- Base for a carrier's 24 V power gear: it is wired on the bench, then slid in whole. It also takes heat from four servo drives, some 50 W each, to the 5 mm steel floor below.
- Datum: its middle; x and y in mm.
- Drives, 130 x 110: M4 at x -154 and -12, y ±75 and ±205.
- Contactors and main fuse: M4 at x 76 and 142, y 125, 35, -55, -145, -235.
- Fuse box: M4 at x 63 and 155, y 222.
- Busbar posts: M5 at x 15 and 49, y ±260. Cover posts: M5 at x -88 and 85, y ±282.
- Floor threads: M5 at x -58 and 132, y ±280; x -73, y 0 and ±140.
- Room: 610 mm between walls in y.
- Nothing may project below. 30 a year.

Heat decides the material. Aluminium conducts about three times as well as mild steel, so it spreads the drives' 200 W over the whole tray before it crosses to the floor.

The plate is 6061-T6, 326 x 580 x 6 mm, laser cut, then drilled and tapped. It weighs 326 x 580 x 6 x 2.7 / 10⁶ = 3.1 kg, light enough to carry in with its gear on. At 580 mm it has 15 mm to each wall.

Six millimetres also gives the threads their depth. An M4 x 8 screw through a 3 mm foot engages 5 mm, which suits aluminium, and no nuts are needed below. The underside therefore stays flat on the floor.

Twenty M4 and eight M5 threads take the gear and posts. Seven 5.5 mm holes take the floor screws. Three of these lie in the gaps between the drives, where they press the tray down close to the heat.

The part in build123d (millimetres):

```python
"""Power tray. Spreads the servo drives' heat into the floor.

The origin is the carrier's middle, so the tray's own middle, the brief's datum, lies at x = -347, y = 0. The underside is z = 0.
"""

from build123d import *

POWER_TRAY = ((-347, 0), (326, 580, 6))
POWER_TRAY_SCREWS = [(x, y) for x in (-405, -215) for y in (-280, 280)] + [(-420, y) for y in (-140, 0, 140)]
COVER_POSTS = [(x, y) for x in (-435, -262) for y in (-282, 282)]
DRIVE_X, DRIVE_YS, DRIVE = -430, (-205, -75, 75, 205), (130, 110, 40)
SWITCHGEAR_X = -238
EAR_X = 33
SWITCHGEAR_YS = (125, 35, -55, -145, -235)  # the contactors of both cassettes, the main fuse and both safety contactors
FUSE_BOX = ((SWITCHGEAR_X, 222), (80, 88, 45))
PLUS_X = -298
MINUS_X = -332
POST_Y = 260
CLEAR = {3: 3.4, 4: 4.5, 5: 5.5, 6: 6.6, 8: 9, 10: 11, 12: 13.5}


def ears(unit):
    """The two screw holes of a piece of electrical gear."""
    (x, y), (length, _, _) = unit
    return [(x - length / 2 - 6, y), (x + length / 2 + 6, y)]


DRIVE_UNITS = [((DRIVE_X, y), DRIVE) for y in DRIVE_YS]
POSTS = [(x, s * POST_Y) for x in (PLUS_X, MINUS_X) for s in (-1, 1)]


def plate(outline, thickness, holes=()):
    """A flat piece from a sketch; holes are (diameter, places)."""
    with BuildPart() as part:
        extrude(outline, amount=thickness, dir=(0, 0, 1))
        for diameter, places in holes:
            with Locations(places):
                Hole(diameter / 2)
    return part.part


def gear_tray(tray, holes):
    centre, (length, width, thickness) = tray
    with BuildSketch() as outline:
        with Locations(centre):
            RectangleRounded(length, width, 6)
    return plate(outline.sketch, thickness, holes)


switchgear = [(SWITCHGEAR_X + s * EAR_X, y) for y in SWITCHGEAR_YS for s in (-1, 1)]

result = gear_tray(POWER_TRAY, [(CLEAR[5], POWER_TRAY_SCREWS), (4, [p for unit in [*DRIVE_UNITS, FUSE_BOX] for p in ears(unit)] + switchgear), (5, POSTS + COVER_POSTS)])
```
